This short mast holds a GPS and compass housing above a drone's hull and takes its cable down inside. The compass must always face the nose.

Take the top of the hull's collar as z = 0, on the mast's axis. The collar is 11.2 mm across. Its socket is 8.4 mm wide at the top, narrows by 0.6° a side and is 9.5 mm deep. An M2 screw enters from astern at z = −2.8, and its tip stops 2.5 mm from the axis.

The housing, about 30 g, has its lower edge at z = 16 and the top of its socket at z = 21.5. It will be made to fit the mast's end, and glued there. Six wires of 0.9 mm pass through before the housing is closed. Allow for six times the weight sideways. Outdoor use; 6,000 a year.

Six wires in a ring make a bundle of 2.7 mm, so the bore can be small: 4.8 mm at the foot, narrowing to 4.15 mm at the top so that the core pin draws. Outside, the mast is 8 mm at the collar. The load, 0.03 × 9.81 × 6 = 1.8 N at about 26 mm, gives only 1 MPa, so moulded PC-ABS is ample.

An 8.3 mm spigot drops 9 mm into the socket with the same taper, and a 10.6 mm flange stops it on the collar. The wall at the screw is 1.8 mm, so the tip locks in a 2.1 mm hole without reaching the wires.

A flat 3.2 mm from the axis keys the housing, and the ledge under it at z = 16 sets its height. The screw hole is drilled in a jig that locates on this flat, so both keys agree. There is only one hole, so the mast can be fixed only one way round.

The part in build123d (millimetres):

```python
"""Mast. It drops into the shell from above, with the disc shut and wired. One screw's tip enters the one hole in its spigot,
and holds it with the compass toward the nose. The top of the hull's collar lies at z = 149 here, and +y points astern."""

import math
from build123d import *

FINE_DRAFT = 0.6
MAST_D, MAST_BORE, MAST_Z, MAST_FLAT, MAST_FLANGE = 8, 4.8, (140, 171), 3.2, (10.6, 1)
MAST_COLLAR = [(8.5, 141.5), (5.6, 149)]  # radius and z of the cone round the mast
MAST_SEAT = MAST_COLLAR[1][1]
MAST_SPIGOT = 8.3
MAST_SCREW_Z = 146.2
MAST_SCREW_HOLE = 2.1
GPS_SOCKET_Z = 165


def tan(degrees):
    return math.tan(math.radians(degrees))


def block(x, y, z):
    """A box between pairs of coordinates."""
    return Solid.make_box(x[1] - x[0], y[1] - y[0], z[1] - z[0], Plane((x[0], y[0], z[0])))


def post(at, d, z0, z1, draft=0):
    """An upright round of diameter d at z0, which widens toward z1 by its draft."""
    x, y = tuple(at)[:2]
    plane, h = Plane((x, y, z0), x_dir=(0.6, 0.8, 0), z_dir=(0, 0, z1 - z0)), abs(z1 - z0)
    return Solid.make_cone(d / 2, d / 2 + h * tan(draft), h, plane) if draft else Solid.make_cylinder(d / 2, h, plane)


def mast_tip(play=0):
    """The mast's upper end, with the flat that keys the compass to the nose."""
    top = MAST_D - 2 * (MAST_Z[1] - MAST_SEAT) * tan(FINE_DRAFT) + 2 * play
    flat = Pos(0, MAST_FLAT + play, MAST_Z[1]) * Rot(FINE_DRAFT, 0, 0) * block((-6, 6), (0, 3), (GPS_SOCKET_Z - MAST_Z[1] - 5 * play, 1))
    return post((0, 0), top, MAST_Z[1], MAST_SEAT, FINE_DRAFT).cut(flat)


def mast_blank():
    """As it is moulded."""
    with BuildPart() as mast:
        add(post((0, 0), MAST_SPIGOT, MAST_SEAT, MAST_Z[0], -FINE_DRAFT))
        chamfer(mast.edges().sort_by(Axis.Z)[0], 0.4)
        add([post((0, 0), MAST_FLANGE[0], MAST_SEAT, MAST_SEAT + MAST_FLANGE[1], -20), mast_tip()])
        add(post((0, 0), MAST_BORE, MAST_Z[0], MAST_Z[1], -FINE_DRAFT), mode=Mode.SUBTRACT)
    return mast.part


def pin_y(at, d, y0, y1):
    return Solid.make_cylinder(d / 2, y1 - y0, Plane((at[0], y0, at[1]), x_dir=(0.6, 0, 0.8), z_dir=(0, 1, 0)))


with BuildPart() as mast:
    add(mast_blank())
    add(pin_y((0, MAST_SCREW_Z), MAST_SCREW_HOLE, 0, MAST_D), mode=Mode.SUBTRACT)

result = mast.part
```
